Users push a vacuum hose of 10 mm bore onto this fitting on the front of a laboratory pump, many times a week, often with a twist. It passes through a 1.5 mm steel panel whose hole is 12.4 mm across with two flats 11.4 mm apart; behind the panel an M12x1.5 nut, 5 mm thick, holds it. Inside, a thick-walled hose of 6 mm bore carries the gas on. It sees full vacuum, solvent vapour and about 10 L/min of air. With two in each product, 8,000 a year are needed.

Twisting the hose would turn a round fitting and loosen its nut. So the M12 thread has two flats, 11 mm apart, which bear on the flats of the panel's hole. It is 7 mm long, for 1.5 mm of panel and 5 mm of nut. A 17 mm hexagon, 4 mm thick, seats on the front.

Outside, the barb is 10 mm in diameter with four teeth of 11 mm over its 17 mm length. The inner one is 6 mm with three teeth of 7 mm. Vacuum pulls both hoses tighter, so the low teeth are enough.

Solvent vapour and the price of 8,000 small fittings favour moulded polypropylene. Two splits form the outside, and a pin from each end forms the bore, 4 mm at the tips and about 3.6 mm where the pins meet.

CAD program (FreeCAD, mm):

```python
"""Suction tap."""

import math

import FreeCAD as App
import Part
from FreeCAD import Vector

KEYED_D, KEYED_AF = 12, 11  # the thread has two flats, so that the tap can't turn in the panel
HOSE = 6
BORE, BARB_L, TOOTH = 4, 13, 4
PANEL_STUD = 7
TAP_L = 21


def turned(*outline):
    """A solid of revolution about Z, from (radius, z) corners."""
    points = [Vector(r, 0, z) for r, z in outline]
    face = Part.Face(Part.makePolygon(points + points[:1]))
    return face.revolve(Vector(0, 0, 0), Vector(0, 0, 1), 360)


def barb(root, way, hose=HOSE, length=BARB_L):
    """The outline of a hose barb, from its root to its tip."""
    teeth = [p for s in range(1, length, TOOTH) for p in ((hose / 2, s), (hose / 2 + 0.5, s + 0.6))]
    return [(r, root + way * s) for r, s in [(hose / 2, 0), *teeth, (hose / 2, length)]]


def waterway(start, tip):
    """The bore of a moulded barb, widest at the tip."""
    length = abs(tip - start)
    return Part.makeCone(BORE / 2 - 0.01 * length, BORE / 2, length, Vector(0, 0, start), Vector(0, 0, tip - start))


def keyed(z, high):
    stud = Part.makeCylinder(KEYED_D / 2, high, Vector(0, 0, z))
    flats = Part.makeBox(KEYED_AF, 2 * KEYED_D, high, Vector(-KEYED_AF / 2, -KEYED_D, z))
    return stud.common(flats)


def hexagon(af, high):
    r = af / math.sqrt(3)
    points = [Vector(r * math.cos(math.radians(a)), r * math.sin(math.radians(a)), 0) for a in range(0, 360, 60)]
    return Part.Face(Part.makePolygon(points + points[:1])).extrude(Vector(0, 0, high))


# for hose of 10 mm bore
tap = hexagon(17, 4).multiFuse([
    keyed(-PANEL_STUD, PANEL_STUD),
    turned((0, -PANEL_STUD), *barb(-PANEL_STUD, -1), (0, -PANEL_STUD - BARB_L)),
    turned((0, 4), *barb(4, 1, 10, TAP_L - 4), (0, TAP_L)),
]).removeSplitter()
for tip in (TAP_L, -PANEL_STUD - BARB_L):
    tap = tap.cut(waterway(0, tip))

result = tap
Part.show(result)
```
